A rack of 96 pipette tips stands on this tray, and a pipettor presses its cones into eight tips at a time with 80 N. The tray slides 295 mm on a carriage at its left rear. Origin: middle of the rack's underside; x right, y back, z up.

At the worst column, x=49.5, the force acts 178.5 mm along from the carriage: 14.3 N m.

- Rack: base 127.76 x 85.48 mm, 55 mm high.
- Carrier: takes a tail at y=51, x=-146 to -112, z=-4 to 6, with M3 screws at x=-139 and -119, z=1. Its own screws, at the same x and at z=11 and -9, are tightened from the front.
- Pusher: 7.5 mm wide, 5.5 mm high, along y=-43, pressing the rack's front left corner; spring from x=-120, lug sweeping x=-99.5 to -87, out through the tray's front to y=-59.
- Pusher's cover: on z=6, M3 at (-116,-34), (-80,-34).
- Doorway: y=±53, z=-5 to 58.

Build 150 yearly.

This tray is a cantilever under 80 N, so stiffness decides its shape. It is milled from one block of aluminium and anodised.

The floor is closed, 4 mm thick, and bears the rack under every column. The walls rise 18 mm above it. With the floor they are 22 mm deep, and (22/10)³ makes them about eleven times as stiff as 6 mm walls. Between pocket and tail much of the block is left solid at the full 22 mm. At the last column the rack still sinks an estimated 0.7 mm, rail and carriage included, which is to be tested.

The walls drop to 6 mm in two places: at the front left, where the pusher's cover lies, and above the tail, where a driver must reach the carrier's screws.

The pocket is 128.4 x 86.2 mm with a 0.8 mm lead-in. The pusher presses the rack into one corner, in line with the cones.

The part in OpenSCAD (millimetres):

```openscad
// Rack nest. A closed floor and high walls bear the pressing on of the tips.

$fn = 96;
eps = 0.01;

PLATE_L = 127.76;
PLATE_W = 85.48;
// SBS nest
NEST_L = 128.4;
NEST_W = 86.2;
NEST_DEEP = 6;
POCKET_R = 2.2;
LEAD_IN = 0.8;
POCKET = [(PLATE_L - NEST_L) / 2, (PLATE_W - NEST_W) / 2];
RACK_WALL = 18;
SHEET = 2;
BOX_X = [14, 414];
NEST_X = 209;
STROKE = 295;
BLOCK_X = 80;
PUSHER_Y = -43;
PUSHER_TAIL = -102;
PUSHER_SPRING = 18;
PUSHER_BACK = 4.5;
PUSHER_ON = 2;
LUG_X = BOX_X[1] - SHEET - NEST_X - STROKE + 3;  // at full stroke the wall round the doorway draws the pusher back by 3
PUSHER_SCREWS = [[-116, -34], [-80, -34]];

high = RACK_WALL;
tail = BLOCK_X - NEST_X;
end = PUSHER_TAIL - PUSHER_SPRING;

// Points of the arc of radius r that rounds corner c between its neighbours p and n.
function arc(p, c, n, r) =
    let (
        u = (p - c) / norm(p - c),
        v = (n - c) / norm(n - c),
        half = acos(u * v) / 2,
        centre = c + (u + v) / norm(u + v) * r / sin(half),
        start = c + u * r / tan(half) - centre,
        from = atan2(start[1], start[0]),
        sweep = (180 - 2 * half) * sign(cross(-u, v)),
        steps = ceil($fn * abs(sweep) / 360)
    )
    [for (i = [0 : steps]) centre + r * [cos(from + sweep * i / steps), sin(from + sweep * i / steps)]];

function xy(p) = [p[0], p[1]];

function rounded(outline) =
    let (k = len(outline))
    [for (i = [0 : k - 1])
        let (p = outline[i])
        each len(p) == 3
            ? arc(xy(outline[(i + k - 1) % k]), xy(p), xy(outline[(i + 1) % k]), p[2])
            : [p]];

// Extrudes an outline of [x, y] or [x, y, corner radius] from a to b.
module prism(a, b, outline) {
    translate([0, 0, a])
        linear_extrude(b - a)
            polygon(rounded(outline));
}

// A rectangle with rounded corners from a to b; flare widens it evenly towards b.
module slab(a, b, place, w, h, r, flare = 0) {
    hull()
        for (x = [r - w / 2, w / 2 - r], y = [r - h / 2, h / 2 - r])
            translate([place[0] + x, place[1] + y, a])
                cylinder(h = b - a, r1 = r, r2 = r + flare);
}

// A box between limits.
module block(x, y, z) {
    translate([x[0], y[0], z[0]])
        cube([x[1] - x[0], y[1] - y[0], z[1] - z[0]]);
}

difference() {
    prism(-4, high, [
        [71, -51, 2], [71, 49, 2], [tail + 30, 49], [tail + 17, 51],
        [tail - 17, 51, 1], [tail - 17, 28, 4], [-125, -22, 4], [-125, -51, 3]
    ]);

    slab(0, high + eps, POCKET, NEST_L, NEST_W, POCKET_R);
    slab(high - LEAD_IN, high + eps, POCKET, NEST_L, NEST_W, POCKET_R, LEAD_IN + eps);

    // relieved corners
    for (x = [1 - NEST_L / 2, NEST_L / 2 - 1], y = [1 - NEST_W / 2, NEST_W / 2 - 1])
        translate([POCKET[0] + x, POCKET[1] + y, 0])
            cylinder(h = high + eps, d = 5);

    // low at the pusher and the carrier's own screws
    prism(NEST_DEEP, high + 1, [
        [-150, -55], [-50, -55], [-50, -24], [tail + 18, -24, 4], [tail + 18, 55], [-150, 55]
    ]);

    slab(0, NEST_DEEP + eps, [(end - 54) / 2, PUSHER_Y], -54 - end, 8, 2.2);
    block([LUG_X - 6 - PUSHER_BACK, LUG_X + PUSHER_ON], [-52, PUSHER_Y], [0, NEST_DEEP + eps]);

    for (p = PUSHER_SCREWS)
        translate([p[0], p[1], -4 - eps])
            cylinder(h = NEST_DEEP + 4 + 2 * eps, d = 3);

    for (k = [-10, 10])
        translate([tail + k, 41, 1])
            rotate([-90, 0, 0])
                cylinder(h = 10 + eps, d = 3);
}
```
